- Connects the plus end of one AA cell to the minus end of its neighbour in a toy's battery bay.
- The cells lie 14.8 mm apart, with their axes 7.25 mm above the bay's floor.
- The slot is 0.32 mm thick and 28.4 mm wide between dividers 4.05 mm high. A ledge at 1.25 mm carries the part.
- On the minus side it holds a coil spring, 4.6 mm inside, that pushes with 7 N.
- On the plus side a plastic rib 3.9 mm high stands before the part, its far face 1.4 mm from it. A cell's pip, at least 1 mm high, passes over the rib and must touch. The flat end of a reversed cell rests on the rib and must not touch.
- Some slots have plus on the left, others on the right.
- 600,000 a year; up to 1.4 A.

The reversed-cell guard fixes the contact's height. The shortest pip reaches to 0.4 mm from the plate, and a flat end stops at 1.4 mm. A dimple 0.7 mm high lies between: the pip meets it with 0.3 mm to spare, and a reversed cell stays 0.7 mm away. Its flat top is 3 mm across.

The other cell gets a drawn collar, 4.6 mm outside and 0.6 mm high, on which the spring is crimped. Dimple and collar lie 14.8 mm apart on a plate of 28.1 x 12 mm.

The outline and its four barbs are symmetrical, so half a turn swaps plus and minus. One stamping then serves both kinds of slot. Whichever barbs are at the bottom measure 28.6 mm across and bite into the dividers.

I stamp it from 0.3 mm DC01 strip and plate it with nickel against corrosion.

CAD program (build123d, mm):

```python
"""Bridge contact. The origin is the middle of its back, 7.25 mm above the bay's floor; y points up from the floor and z toward the cells."""

from build123d import *

CELL_PITCH = 14.8
STRIP_T = 0.3
CONTACT_W = 13.3
CONTACT_H = 12
CONTACT_CORNER = 0.5
TAG_W, TAG_L, TAG_HOLE_D = 3, 5.8, 1.2
TAG_HOLE_AT = 1.3 - TAG_L - CONTACT_H / 2
BARB = [(0, 5), (0.25, 4), (0.25, 3.7), (0, 3.7)]  # out from a contact's edge, and away from its middle
DIMPLE_D, DIMPLE_H, COLLAR_BORE, COLLAR_H = 3, 0.7, 4.3, 0.6  # a dimple for plus, a collar for the spring at minus


def both_sides(points):
    """An outline from its +a half."""
    return [*points, *((-a, b) for a, b in points[::-1] if a)]


def contact_reach(bridge):
    return (CONTACT_W + CELL_PITCH * bridge) / 2


dimple = -CELL_PITCH / 2
collar = CELL_PITCH / 2

bridge = None not in (dimple, collar)
reach = contact_reach(bridge)
with BuildPart() as plate:
    with BuildSketch():
        RectangleRounded(2 * reach, CONTACT_H, CONTACT_CORNER)
        Polygon(*both_sides([(reach + out, up) for out, up in BARB[:-1][::-1]]), align=None)
        mirror(about=Plane.XZ)
        if not bridge:
            with Locations((0, -CONTACT_H / 2)):
                RectangleRounded(TAG_W, 2 * TAG_L, CONTACT_CORNER)
            with Locations((0, TAG_HOLE_AT)):
                Circle(TAG_HOLE_D / 2, mode=Mode.SUBTRACT)
    extrude(amount=STRIP_T)
    if dimple is not None:
        for z, mode in ((STRIP_T, Mode.ADD), (0, Mode.SUBTRACT)):
            with Locations((dimple, 0, z)):
                Cone(DIMPLE_D / 2 + DIMPLE_H, DIMPLE_D / 2, DIMPLE_H, align=(Align.CENTER, Align.CENTER, Align.MIN), mode=mode)
    if collar is not None:
        with Locations((collar, 0)):
            Cylinder((COLLAR_BORE + STRIP_T) / 2, STRIP_T + COLLAR_H, align=(Align.CENTER, Align.CENTER, Align.MIN))
            Cylinder(COLLAR_BORE / 2, 4, mode=Mode.SUBTRACT)

result = plate.part
```
